The rods of a fast delta robot swing on balls, twelve to a robot and 2,400 a year, which run dry in plastic sockets of 12.04 mm bore. Each ball's centre lies 14 mm off the end face of a 15 mm aluminium bar that has an M5 thread 10.5 mm deep on its axis; the socket's flat mouth reaches 1.05 mm past the ball's centre and 11.5 mm out to each side, and must tilt 56 degrees from square to the bar's axis without touching anything. A rod loads the ball with up to 100 N from any side.

The tilt sets the neck. At 56 degrees a 4.5 mm neck clears the socket's lip by about 0.2 mm, while a 5 mm neck would touch it. The load acts 8 mm from the neck's foot, so the stress there is 100 x 8 / 8.95 = 89 MPa. The thread relief, 3.8 mm thick, is weaker: with no help from the collar its far end, 15.6 mm from the load, would see 1,560 / 5.4 = 290 MPa. Hardened 420 stainless carries both easily, and gives a hard ball that doesn't rust without grease.

The stud is turned in one piece with stock left on the ball, hardened, and the ball ground to 11.94 mm. A 9.5 mm collar seats on the bar's end and sets the 14 mm. Its two flats, 8 mm apart, take a thin spanner. The M5 shank enters 9 mm and stops short of the hole's end.

The model, in FreeCAD:

```python
"""Ball stud."""

from math import sqrt

import FreeCAD as App
import Part
from FreeCAD import Vector

BALL_D, NECK_D, STUD_REACH, STUD_THREAD = 12, 4.5, 14, 9

BALL_R = BALL_D / 2 - 0.03
NECK_Z = -sqrt(BALL_R**2 - (NECK_D / 2) ** 2)
STUD_TIP, STUD_FLATS, CROWN_Z = -STUD_REACH - STUD_THREAD, 8, 5.8
CROWN_R = sqrt(BALL_R**2 - CROWN_Z**2)
# (radius, height) points from the crown down the axis and up to the neck
STUD = [(CROWN_R, CROWN_Z), (0, CROWN_Z),
        (0, STUD_TIP), (2, STUD_TIP), (2.5, STUD_TIP + 0.5), (2.5, -STUD_REACH - 1.6), (1.9, -STUD_REACH - 1.6), (1.9, -STUD_REACH), (4.75, -STUD_REACH), (4.75, -10.5),
        (NECK_D / 2, -8), (NECK_D / 2, NECK_Z)]

points = [Vector(r, 0, z) for r, z in STUD]
ball = Part.Arc(points[-1], Vector(BALL_R, 0, 0), points[0]).toShape()
section = Part.Face(Part.Wire(Part.makePolygon(points).Edges + [ball]))
stud = section.revolve(Vector(0, 0, 0), Vector(0, 0, 1), 360)

for x in (-BALL_D, STUD_FLATS / 2):
    stud = stud.cut(Part.makeBox(BALL_D - STUD_FLATS / 2, 2 * BALL_D, STUD_REACH - 9, Vector(x, -BALL_D, -STUD_REACH)))

result = stud
Part.show(result)
```
